On each pole of an outdoor SF6 breaker, 900 a year, line current of 1,600 A (31.5 kA for 4 s) enters between a porcelain's 274 mm flange below and a transformer housing of 226 mm bore above; ten M10 bolts on a 248 mm circle run through both joints, gas-tight at 0.45 MPa. Four-hole NEMA pads, with 14.3 mm holes at 44.45 mm, must face front and rear, with 750 N of line pull and 0.74 kNm from the connection above. On top stand a conductor with a 116 mm foot, held by M8 screws on a 94 mm circle at every 60° except the right, and a transformer block on two 8 mm pins 180 mm apart fore and aft; a pull rod needs 46 mm on the axis, and the block's 40 mm sleeved stem is lowered through, 53 mm to the right.

Disc, spigot and both line pads are one A356 sand casting, so the current crosses no joint between them. Both faces are milled, and the whole is silver-plated for its contacts.

A pad is 86 mm wide and 20 mm thick: 1,600 A / 1,720 mm² = 0.93 A/mm², or 1.4 between two holes. It reaches 250 mm from the axis, which puts the nearest holes 53 mm outside the flange.

The 278 mm disc is clamped between flange and housing. An O-ring groove in its underside seals the porcelain. Above, a spigot 14 mm high centres the housing and seals it with an O-ring round its rim. The spigot also adds depth for M8 threads 17 mm long, which end 15 mm above the underside.

A recess 2 mm deep centres the conductor's foot. The pull rod gets a 48 mm bore. The stem's hole is 42 mm, because its 40 mm sleeve must pass. Its lower mouth is rounded all round, but the upper one only outside the recess, which cuts the 2 mm rounding away over the other half. The sharp edge left there could nick the sleeve, and must be broken by 0.5 mm before plating.

The model, in OpenSCAD:

```openscad
// Lower terminal.

$fn = 192;
eps = 0.01;

function polar(radius, angle, centre = [0, 0]) = centre + radius * [cos(angle), sin(angle)];
function circle_of(diameter, count, start = 0) =
    [for (k = [0 : count - 1]) polar(diameter / 2, start + 360 * k / count)];
function corners_of(wide, high, centre = [0, 0]) =
    [for (i = [-1, 1], j = [-1, 1]) centre + [i * wide / 2, j * high / 2]];

PRESS = 0.02;  // a pressed shaft is this much over its hole
CLEAR = 11;  // M10
LOCATING_PIN = [8, 20];
NEMA_HOLE = 14.3;  // NEMA CC 1 terminal pad
NEMA_PITCH = 44.45;
NEMA_END = 16;
RIBS = 10;
FLANGE_BOLTS = circle_of(248, RIBS);
TERMINAL_T = 20;
PAD_W = 86;
PAD_REACH = 250;
PAD_ROUND = 5;
PAD_FILLET = 15;
DRAFT = 1.5;
LOWER_TERMINAL_D = 278;
PAD_HOLES = [
    for (at = circle_of(2 * (PAD_REACH - NEMA_END) - NEMA_PITCH, 2, 90))
        for (hole = corners_of(NEMA_PITCH, NEMA_PITCH, at)) hole
];  // NEMA four-hole pads
HOUSING_BORE = 226;
SPIGOT_H = 14;
SPIGOT_SEAL_AT = 8;
FACE_SEAL = [160, 5.3];
GROOVE = [6.5, 4.2];  // for 5.3 cord: wide, deep
CT_PINS = circle_of(180, 2, 90);
LEAD_X = 53;
STEM_WAY = 42;  // through conductor foot and terminal
STEM_WAY_ROUND = 2;
CONDUCTOR_BORE = 46;
CONDUCTOR_FOOT = 116;
CONDUCTOR_SCREWS = [for (k = [1 : 5]) polar(94 / 2, 60 * k)];
FOOT_SEAT = 2;

spigot = HOUSING_BORE / 2 - 0.05;
top = TERMINAL_T + SPIGOT_H;
wide = GROOVE[0];
deep = GROOVE[1];

// Round holes at places, from start up to end.
module drill(diameter, start, end, places = [[0, 0]]) {
    for (p = places)
        translate([p[0], p[1], start])
            cylinder(d = diameter, h = end - start);
}

module ring(bore, outside, start, end) {
    rotate_extrude()
        translate([bore / 2, start])
            square([(outside - bore) / 2, end - start]);
}

// An O-ring's groove in the bottom face; the gas presses the ring against the outer wall.
module seal_groove(seal) {
    outside = seal[0] + 2 * seal[1];
    ring(outside - 2 * wide, outside, -eps, deep);
}

// A cast disc with a pad in front and one behind; its rim has draft.
module terminal_plate(diameter) {
    slope = tan(DRAFT);
    taper = TERMINAL_T * slope;
    // centre of the fillet between disc and pad
    fx = PAD_W / 2 + PAD_FILLET;
    fy = sqrt(pow(diameter / 2 + PAD_FILLET, 2) - fx * fx);

    cylinder(r1 = diameter / 2, r2 = diameter / 2 - taper, h = TERMINAL_T);

    hull()
        for (p = corners_of(PAD_W - 2 * PAD_ROUND, 2 * (PAD_REACH - PAD_ROUND)))
            translate(p)
                cylinder(r1 = PAD_ROUND, r2 = PAD_ROUND - taper, h = TERMINAL_T);

    for (a = [0, 180])
        rotate(a)
            difference() {
                linear_extrude(TERMINAL_T)
                    polygon([[0, 0], [fx, fy], [-fx, fy]]);
                for (i = [-1, 1])
                    translate([i * fx, fy, -eps])
                        cylinder(
                            r1 = PAD_FILLET - eps * slope,
                            r2 = PAD_FILLET + taper + eps * slope,
                            h = TERMINAL_T + 2 * eps
                        );
            }
}

// The room of a hole with both mouths rounded.
module rounded_way(diameter, radius, length) {
    mouth = diameter / 2 + radius;
    rotate_extrude()
        polygon(concat(
            [[0, -eps], [mouth, -eps]],
            [for (a = [270 : -10 : 180]) polar(radius, a, [mouth, radius])],
            [for (a = [180 : -10 : 90]) polar(radius, a, [mouth, length - radius])],
            [[mouth, length + eps], [0, length + eps]]
        ));
}

difference() {
    union() {
        terminal_plate(LOWER_TERMINAL_D);
        // centres and seals the housing
        rotate_extrude()
            polygon([
                [0, TERMINAL_T - eps], [spigot, TERMINAL_T - eps],
                [spigot, top - 1], [spigot - 1, top], [0, top]
            ]);
    }
    drill(NEMA_HOLE, -eps, TERMINAL_T + eps, PAD_HOLES);
    ring(HOUSING_BORE - 2 * deep, HOUSING_BORE,
        TERMINAL_T + SPIGOT_SEAL_AT - wide / 2, TERMINAL_T + SPIGOT_SEAL_AT + wide / 2);
    seal_groove(FACE_SEAL);
    drill(CONDUCTOR_FOOT, top - FOOT_SEAT, top + eps);
    drill(CONDUCTOR_BORE + 2, -eps, top + eps);
    translate([LEAD_X, 0, 0])
        rounded_way(STEM_WAY, STEM_WAY_ROUND, top);
    drill(CLEAR, -eps, TERMINAL_T + eps, FLANGE_BOLTS);
    drill(8, top - 19, top + eps, CONDUCTOR_SCREWS);
    // blind holes for the locating pins, pressed in to the floor
    drill(LOCATING_PIN[0] - PRESS, top - LOCATING_PIN[1] / 2, top + eps, CT_PINS);
}
```
